Inside a robot's wrist, two short cross shafts each need a bearing carrier that can be built up on the bench and slid in as a unit.

Datum is the housing's face, outward positive. The housing has a 56 mm bore, 11 deep, and four M5 threads on a 68 mm circle. The shaft is 17 mm and runs in two 6003 bearings (35 outside, 10 wide). It carries a bevel gear inside, whose back is at −16 mm, and a spur gear outside, from 34 to 48 mm, with 830 N on its teeth.

On one of the two shafts the wrist's swinging cheek also turns round the carrier. There a bearing with an 80 mm bore sits from 15 to 25 mm, and a lip seal for an 80 mm shaft from 6 to 14 mm. The cheek brings about 1.5 kN. The other carrier stands in a pocket 82 mm across and 32 deep. Both carriers should be the same part. 600 a year.

One turned sleeve serves both places. The swinging cheek fixes its outside at 80 mm, and the other position simply doesn't use that surface.

A 55.98 spigot, 10 long, centres it in the housing. The two bearing seats lie at the very ends, −10 to 0 and 22 to 32 mm. That spreads the bearings 32 mm between centres and brings the outer one to 14 mm from the middle of the spur gear. Between them the bore narrows to 31, which forms a shoulder for both outer rings. The seats are ground to 34.99, a light fit for rings that stand still.

Four screws run through the thick wall. Their heads are sunk 6 mm at the outer end, from 26 to 32 mm, just past the large bearing, so its seat is not weakened.

The material is 42CrMo4, because the surface under the lip seal has to be hardened and ground or the seal would wear a groove.

CAD program (FreeCAD, mm):

```python
"""Bearing cartridge. z runs outward along the shaft from the point where the bevel gears' axes cross; the housing's face is at z = 54."""

import math
import FreeCAD as App
import Part
from FreeCAD import Vector

LEAD_IN = 0.5


def polar(radius, degrees):
    return radius * math.cos(math.radians(degrees)), radius * math.sin(math.radians(degrees))


def circle(diameter, count, start=0):
    return [polar(diameter / 2, start + 360 * k / count) for k in range(count)]


BEARING = {6003: (17, 35, 10), 6816: (80, 100, 10)}
SLIDING = 0.02


def stepped(bore, *steps):
    """The section of a turned piece from its steps (diameter, from, to), with a lead-in at each end of bore and outside."""
    side = [(d / 2, z) for d, z0, z1 in steps for z in (z0, z1)]
    (r0, z0), (r1, z1), r, c = side[0], side[-1], bore / 2, LEAD_IN
    outside = [(r0 - c, z0), (r0, z0 + c), *side[1:-1], (r1, z1 - c), (r1 - c, z1)]
    return [(r, z0 + c), (r + c, z0), *outside, (r + c, z1), (r, z1 - c)]


LIGHT_SEAT = 34.99
NOSE_HALF = 54
CARTRIDGE_SPIGOT = 56
CARTRIDGE_SCREWS = circle(68, 4, 45)
CHEEK_OUT = 86
CARTRIDGE_SEATS = (44, CHEEK_OUT - BEARING[6003][2])
CARTRIDGE_STEPS = [(CARTRIDGE_SPIGOT - SLIDING, CARTRIDGE_SEATS[0], NOSE_HALF), (BEARING[6816][0], NOSE_HALF, CHEEK_OUT)]
CARTRIDGE = [(15.5, NOSE_HALF), (LIGHT_SEAT / 2, NOSE_HALF), *stepped(LIGHT_SEAT, *CARTRIDGE_STEPS), (LIGHT_SEAT / 2, CARTRIDGE_SEATS[1]), (15.5, CARTRIDGE_SEATS[1])]


def turned(section):
    """Revolves a section of (radius, z) about z."""
    points = [Vector(r, 0, z) for r, z in section]
    face = Part.Face(Part.makePolygon(points + points[:1]))
    return face.revolve(Vector(0, 0, 0), Vector(0, 0, 1), 360)


def drill(points, d, depth, sink):
    """Counterbored holes down from CHEEK_OUT."""
    size, end = sink  # counterbore: diameter, depth
    tools = []
    for x, y in points:
        tools.append(Part.makeCylinder(d / 2, depth + 1.5, Vector(x, y, CHEEK_OUT - depth - 0.5)))
        tools.append(Part.makeCylinder(size / 2, end + 1, Vector(x, y, CHEEK_OUT - end)))
    return tools


cartridge = turned(CARTRIDGE)
for tool in drill(CARTRIDGE_SCREWS, 5.5, CHEEK_OUT - NOSE_HALF, sink=(9.5, 6)):
    cartridge = cartridge.cut(tool)

result = cartridge
Part.show(result)
```
